Two ribs in each wing centre, 120 a year, pass the load between the wing and the posts that bolt it to the fuselage. The section is NACA 4415 with a 385 mm chord and 1 mm skins; measured from the leading edge, a 4 mm spar web with 10 x 2 mm caps crosses at 150 mm, tubes of 32 and 14 mm pass at 125 and 225 mm, 11 mm above the chord line, a 5 mm cable at 88 mm, a 10 mm dowel lies in the nose, and 4 x 4 mm stringers run under both skins at 74, 110, 194, 234, 272 and 312 mm. Posts 28 mm long are bonded to one face at 55 and 290 mm; the front one pulls down with about 400 N at 3.8 g, and the rear one pushes up with about 350 N in a hard landing.

Since this rib carries the fuselage, I leave out lightening windows and cut it from 6 mm birch plywood. The laser gives every notch and hole in one pass, so the rib also sets the places of spar, tubes and stringers.

The tube holes have 0.15 mm of play for the bond. Between the large hole and the spar's slot 6.8 mm of wood remains.

The spar crosses in a half lap, with the rib's slot open from below. The front post's pull bends the rib's nose down, which stretches the top and squeezes the bottom. Over the web the upper half is cut only for the spar's cap, and the bonded web fills the slot where the wood is squeezed. The rear post's push in a hard landing reverses this, so then the web's bond and the lower skin must hold.

The posts get flat faces to bond to. At the front that is about 28 x 48 mm, so 400 N gives 0.3 MPa. The rib ends at 340 mm, ahead of the thin trailing edge.

The part in CadQuery (millimetres):

```python
"""Pod rib. It has no windows, since it takes the lift and the tail's moment to the wing bolts."""

import math
import cadquery as cq

SEAM = 0.16  # between two shells
BOND, SKIN_BOND = 0.06, 0.14  # round a tab or tube; under a formed skin
PLAY, TUBE_PLAY, STRINGER_PLAY = 0.25, 0.15, 0.35  # of a tab in its slot, a tube in its hole and a stringer in its notch
PLY = 4
THICK_PLY = 6
ROOT_CHORD = 385
THICK, CAMBER = 0.15, 0.04
SKIN, TRAILING = 1, 2  # wall of the skins, thickness of a trailing edge
SPAR_Y, CAP_WIDTH, CAP_THICK = 150, 10, 2
MAIN_JOINER = (125, 11, 32)  # y, z, sleeve
REAR_JOINER = (225, 11, 14)
NOSE_DOWEL = 10  # behind the leading edge's seam
STRINGER, CENTRE_STRINGERS = 4, (74, 110, 194, 234, 272, 312)
BOOM_PLUG = (88, 12)


def steps(first, last, count):
    return [first + (last - first) * k / count for k in range(count + 1)]


def foil(chord, thick, camber, t, side, inset=0.0):
    """A point of a four-digit NACA section, t squared along its chord, on the top (side 1) or the bottom (-1)."""
    def outside(t):
        u = t * t
        half = 5 * thick * chord * (0.2969 * t - 0.126 * u - 0.3516 * u**2 + 0.2843 * u**3 - 0.1036 * u**4) + TRAILING / 2 * u
        mean = camber * chord * (1 - ((u - 0.4) / (0.4 if u < 0.4 else 0.6)) ** 2)
        return cq.Vector(chord * u, mean + side * half)

    along = (outside(t + 1e-4) - outside(t - 1e-4)).normalized()
    return outside(t) + cq.Vector(along.y, -along.x) * (side * inset)


def panel_point(t, side, inset=0.0):
    """A point of the panel's skin, from the leading edge (t = 0) to the skin's rear edge (t = 1)."""
    at = foil(ROOT_CHORD, THICK, CAMBER, t, side, inset)
    return at.x, at.y + side * SEAM / 2


def panel_line(side, inset=0.0):
    return [panel_point(t, side, inset) for t in steps(0, 1, 18)]


def panel_height(y, side, inset=0.0):
    """Height of the panel's skin at y."""
    t = 0.7
    for _ in range(6):
        here, on = panel_point(t, side, inset), panel_point(t + 1e-3, side, inset)
        t += (y - here[0]) * 1e-3 / (on[0] - here[0])
    return here[1]


def spar_edge(side):
    """Height of the main spar's top or bottom edge."""
    under = CAP_THICK + (BOND if side > 0 else SKIN_BOND)
    return side * (min(side * panel_height(SPAR_Y + dy, side, SKIN) for dy in (-CAP_WIDTH / 2, CAP_WIDTH / 2)) - under)


thick = THICK_PLY
end = 340
holes = [(y, z, sleeve + TUBE_PLAY) for y, z, sleeve in (MAIN_JOINER, REAR_JOINER)] + [(*BOOM_PLUG, 14)]

# outline under the skins
top, bottom = (panel_line(side, SKIN + SKIN_BOND) for side in (1, -1))
parameters = list(range(len(top)))
rib = (
    cq.Workplane("XY")
    .spline(bottom, parameters=parameters)
    .lineTo(*top[-1])
    .spline(top[::-1], parameters=parameters)
    .close()
    .extrude(thick / 2, both=True)
)

# front and rear ends, with a seat for the dowel in the leading edge
dowel_y = SKIN + SKIN_BOND + NOSE_DOWEL / 2
front = dowel_y + NOSE_DOWEL / 6
rib = rib.intersect(
    cq.Workplane("XY").box(end - front, 100, 2 * thick, centered=(False, True, True)).translate((front, 0, 0))
)
holes.append((dowel_y, 0, NOSE_DOWEL + 2 * SKIN_BOND))

for y, z, d in holes:
    rib = rib.cut(cq.Workplane("XY").center(y, z).circle(d / 2).extrude(thick, both=True))

# stringer notches, square to the skin
for y in CENTRE_STRINGERS:
    for side in (1, -1):
        rise = panel_height(y + 1, side, SKIN) - panel_height(y - 1, side, SKIN)
        angle = math.degrees(math.atan2(2 * side, -rise * side))
        rib = rib.cut(
            cq.Workplane("XY")
            .box(2 * STRINGER + PLAY, STRINGER + STRINGER_PLAY, 2 * thick)
            .rotate((0, 0, 0), (0, 0, 1), angle)
            .translate((y, panel_height(y, side, SKIN + SKIN_BOND), 0))
        )

# half lap with the main spar, and notches for its caps
spar_middle = (spar_edge(1) + spar_edge(-1)) / 2
rib = rib.cut(cq.Workplane("XY").box(PLY + PLAY, 60, 2 * thick).translate((SPAR_Y, spar_middle - 30, 0)))
for side in (1, -1):
    rib = rib.cut(
        cq.Workplane("XY")
        .box(CAP_WIDTH + PLAY, 10, 2 * thick)
        .translate((SPAR_Y, spar_edge(side) + side * (5 - BOND), 0))
    )

result = rib
```
